- Joins two layers of card or chipboard in a children's kit, pushed in by hand from outside and removable again.
- z = 0 is the outer face of the boards. Together they are 2 mm thick, with a little tolerance. Both have a 5 mm hole, and the two holes may not line up at first.
- It takes the shear between the boards as well as keeping them together.
- Behind the boards there is depth to z −15. At two of the joints, from 5.5 mm behind the boards on, a wall runs alongside, 1.7 mm from the rivet's axis. The rivet may be turned to suit.
- The head stays in view and is touched by children. At four of the joints a wheel turns 4.5 mm outside the boards.
- 400,000 a year; dry rooms.

The clip must spring, survive being taken out, and cost very little at 400,000 a year: moulded nylon.

A flat stem, 1.2 mm thick and 4.8 mm wide, runs through both holes and takes the shear along its width. Behind the boards it narrows to 2.4 mm over a 2 mm ramp, so pushing it in draws two misplaced holes into line, again along its width. Across the stem only the wing tips stand in the inner hole: the boards can slip 0.1 + 0.1 + 1.05 = 1.25 mm, most of it against their spring, before the tips bear on the stem. So the need to take the shear is missed in that direction. The round shank, which now ends 0.3 mm under the head, must go on to 1.4 mm and then taper in by 0.5 mm over the next 0.5 mm, and the wings must end at the top of their barbs, 0.3 mm below it. The shank then stands at least 1.4 − 1 = 0.4 mm deep in the inner hole, and its taper draws the holes into line across the stem too. Until then the rivet is turned with the stem's width along the main load, where no wall sets its turn.

Beside the stem are two wings, 0.8 mm thick behind the boards, that spring back from the point. Their barbs measure 5.9 mm across, and their corners, 1.2 mm off the middle, meet the hole first, so each must give √(2.95² − 1.2²) − √(2.5² − 1.2²) = 0.5 mm to pass it. Over about 6 mm of length that is a strain of 1.5 × 0.8 × 0.5/6² = 1.7 %, easy for nylon. The barbs are square and start 0.2 mm behind the boards, which allows for thick board. Pinching the wings frees them.

The wings are 2.4 mm wide, so with the right turn they clear the wall beside the axis. The stem's width then points at the wall, and shear along the wall meets the 1.25 mm of slip, so these two joints need the longer shank most. The domed head is 11 mm across and 2.2 mm high, which leaves 2.3 mm to the wheel.

The model, in CadQuery:

```python
"""Short rivet."""

import cadquery as cq

CARD = 0.5  # outer layer
CHIPBOARD = 1.5  # layer behind it; some joints have two boards of 1 mm instead
RIVET_SHANK = 4.8
RIVET_HEAD_D, RIVET_HEAD_H = 11, 2.2
RIVET_BARB, RIVET_POINT, RIVET_THICK = 5.9, 9, 2.4  # arrow behind the board
RIVET_STEM, RIVET_WING, RIVET_PLAY = 1.2, 0.8, 0.2  # square barbs, freed by pinching the wings; the play outlasts the boards' tolerance
RIVET_RAMP = 2  # the stem spans the holes of both boards and takes their shear along its width; a ramp this long lines them up that way
SHORT_GRIP = CARD + CHIPBOARD
grip = SHORT_GRIP

point, r = -grip - RIVET_POINT, RIVET_SHANK / 2
part = (
    cq.Workplane("XZ")
    .polyline([(0, RIVET_HEAD_H), (0, point), (r - 1.2, point), (r - 0.1, point + 1.8), (RIVET_BARB / 2, -grip - 0.8),
               (RIVET_BARB / 2, -grip - RIVET_PLAY), (r, -grip - RIVET_PLAY), (r, 0),
               (RIVET_HEAD_D / 2, 0.05), (RIVET_HEAD_D / 2, 0.7)])
    .radiusArc((RIVET_HEAD_D / 2 - 1, 1.4), -1.5)
    .sagittaArc((0, RIVET_HEAD_H), -0.15)
    .close()
    .revolve(360, (0, 0, 0), (0, 1, 0))
)

stem, flat, inner = RIVET_STEM / 2, RIVET_THICK / 2, RIVET_BARB / 2 - RIVET_WING - 0.1
corners = (
    cq.Workplane("XY", origin=(0, 0, 1 - grip))
    .rarray(2 * (stem + r), 2 * (flat + r), 2, 2)
    .rect(2 * r, 2 * r)
    .extrude(-(RIVET_POINT + 2))
)
part = part.cut(corners)

# the stem narrows only behind the boards
ramp = (
    cq.Workplane("YZ")
    .polyline([(r, -grip), (flat, -grip - RIVET_RAMP), (flat, point - 1), (2 * r, point - 1), (2 * r, -grip)])
    .close()
    .extrude(r, both=True)
)
part = part.cut(ramp).cut(ramp.mirror("XZ"))

slot = (
    cq.Workplane("XZ")
    .polyline([(stem, point + 2.5), (stem, -0.3), (r + 1, -0.3), (r + 1, -1.3), (inner - 0.4, -1.3), (inner - 0.4, -grip - 0.1),
               (inner, -grip - 1), (stem + 1, point + 2.5)])
    .threePointArc((stem + 0.5, point + 2), (stem, point + 2.5))
    .close()
    .extrude(r + 1, both=True)
)
part = part.cut(slot).cut(slot.mirror("YZ"))

result = part
```
